An encoder rides on the end of a servo motor's shaft, and this part keeps its body from turning while letting it follow 0.02 mm of run-out and 0.1 mm of end play. The encoder offers two M3 threads 20 mm above and below the axis, on bosses 1 mm high; the housing offers two M4 threads 29.3 mm to the left and right, in almost the same plane, inside a 68 mm bore, and a 14 mm hub turns through the middle. The body's inertia is about 2.9 × 10⁻⁵ kg m², it must not ring below 1,500 Hz about the shaft, the air reaches 95 °C, and 5,000 are needed each year.

All four seats lie almost in one plane, so the arm can be a flat piece of 301 spring strip, 0.5 mm thick, laser-cut without a bend. Tumbling takes off burrs that could start a crack.

Four leaves, 1.2 mm wide, form a frame of 48.8 x 40 mm. The encoder hangs in the middle of the upper and lower leaves, and the housing holds the middle of the other two. Torque then pulls along the leaves, where they are stiff. Run-out and end play only bend them. A cross with 6 mm spokes ties the frame's corners together, and its 16 mm hole clears the hub by 1 mm all round.

I estimate 3,900 N m/rad about the shaft, still to be tested. With the given inertia that rings at √(3,900/2.9×10⁻⁵)/2π, about 1,850 Hz. Inner corners have a 0.6 mm radius to spare the leaves' roots.

The model, in FreeCAD:

```python
"""Torque arm. Torque pulls along the leaves, 3900 N m/rad, so the encoder rings at 1850 Hz; run-out and end play only bend them."""

import math
import FreeCAD as App
import Part
from FreeCAD import Vector

CLEAR = {2.5: 2.9, 3: 3.4, 4: 4.5}
ARM_PAD_W = 8
ARM_SCREW_X = 29.3
ARM_T, ARM_LEAF_W, ARM_X, ARM_Y, ARM_RING_D, ARM_HOLE_D, ARM_SPOKE_W, ARM_EYE_D, ARM_R = 0.5, 1.2, 24.4, 20, 31, 16, 6, 6.8, 0.6
ARM_HOLES, ARM_FEET = [(0, ARM_Y), (0, -ARM_Y)], [(ARM_SCREW_X, 0), (-ARM_SCREW_X, 0)]

Z = Vector(0, 0, 1)


def plate(length, width):
    """A plate of the arm's thickness, centred on the axis."""
    return Part.makeBox(length, width, ARM_T, Vector(-length / 2, -width / 2, 0))


def disc(d, x=0, y=0):
    return Part.makeCylinder(d / 2, ARM_T, Vector(x, y, 0))


def foot():
    """The pad on the +x leaf, with a round end about its screw."""
    r = ARM_PAD_W / 2
    a, b = Vector(ARM_X, -r, 0), Vector(ARM_SCREW_X, -r, 0)
    c, d = Vector(ARM_SCREW_X, r, 0), Vector(ARM_X, r, 0)
    outline = Part.Wire([
        Part.LineSegment(a, b).toShape(),
        Part.Arc(b, Vector(ARM_SCREW_X + r, 0, 0), c).toShape(),
        Part.LineSegment(c, d).toShape(),
        Part.LineSegment(d, a).toShape(),
    ])
    return Part.Face(outline).extrude(Vector(0, 0, ARM_T))


def make_arm():
    """A frame of four leaves on a stiff cross: the encoder hangs in the middle of two, the feet in the middle of the others."""
    angle = math.degrees(math.atan2(ARM_Y, ARM_X))
    # the spokes run past the corners of the frame and are trimmed inside the leaves
    spoke = plate(2 * math.hypot(ARM_X, ARM_Y) + 2 * ARM_SPOKE_W, ARM_SPOKE_W)
    inside = plate(2 * ARM_X, 2 * ARM_Y)
    spokes = [spoke.rotated(Vector(), Z, side * angle).common(inside) for side in (1, -1)]

    # the ring's seam lies within a spoke
    ring = disc(ARM_RING_D).rotated(Vector(), Z, angle)
    leaves = plate(2 * ARM_X + ARM_LEAF_W, 2 * ARM_Y + ARM_LEAF_W).cut(
        plate(2 * ARM_X - ARM_LEAF_W, 2 * ARM_Y - ARM_LEAF_W))
    eyes = [disc(ARM_EYE_D, x, y) for x, y in ARM_HOLES]
    feet = [foot(), foot().rotated(Vector(), Z, 180)]
    arm = leaves.multiFuse(spokes + [ring] + eyes + feet).removeSplitter()

    # upright edges, except where the pads run into their round ends
    corners = [e for e in arm.Edges
               if abs(e.CenterOfMass.z - ARM_T / 2) < 1e-4 and abs(e.CenterOfMass.x) < ARM_SCREW_X - 1]
    arm = arm.makeFillet(ARM_R, corners)

    arm = arm.cut(disc(ARM_HOLE_D))
    for d, places in ((3, ARM_HOLES), (4, ARM_FEET)):
        for x, y in places:
            arm = arm.cut(disc(CLEAR[d], x, y))
    return arm


result = make_arm()
Part.show(result)
```
